At the end of a robot's turn a pin pushes a stop block along a fixed steel rod of 25 mm diameter. On each side of the block, between a 32 mm polyurethane washer and an iron cheek, 64 mm of the rod are free for a part that acts as a mechanical fuse. It must bear the drive's 16.4 kN again and again without lasting harm. If the arm overruns at full speed with about 4 kJ, it should start to give way between 60 and 90 kN, before pin or rod do, and absorb as much as it can. It is then replaced. Indoor use, 200 a year.

A spring would throw the arm back, and a solid spacer would pass the whole blow to the pin. A steel tube that folds lengthwise absorbs energy at a fairly even force and keeps it.

The section follows from the two loads. An outside of 30 mm and a wall of 2.3 mm give 200 mm². The drive's 16.4 kN makes 82 MPa, far inside the elastic range of S355, and yielding starts at 200 × 355 = 71 kN at the earliest. But 355 MPa is only the grade's minimum. At 450 MPa the tube would hold up to 90 kN, and stock tube can be stronger still, above all if it is cold-drawn. So a piece of each batch must first be squeezed in a press, and the batch used only if it starts to yield between 60 and 90 kN.

The bore is 25.4 mm, so the rod guides the tube closely. It cannot buckle sideways, and its folds can only go outward. The length fills the 64 mm between washer and cheek.

It is sawn from stock tube with square ends, and zinc-plated. Even if 44 mm fold at 71 kN, that is 3.1 kJ. Hardening and friction have to supply the rest, so a drop test must come before release.

CAD program (FreeCAD, mm):

```python
"""Crush tube."""

import FreeCAD as App
import Part
from FreeCAD import Vector

CRUSH_D, CRUSH_WALL, CRUSH_LENGTH = 30, 2.3, 64

bore = CRUSH_D - 2 * CRUSH_WALL
outside = CRUSH_D
width = CRUSH_LENGTH

result = Part.makeCylinder(outside / 2, width).cut(Part.makeCylinder(bore / 2, width))
Part.show(result)
```
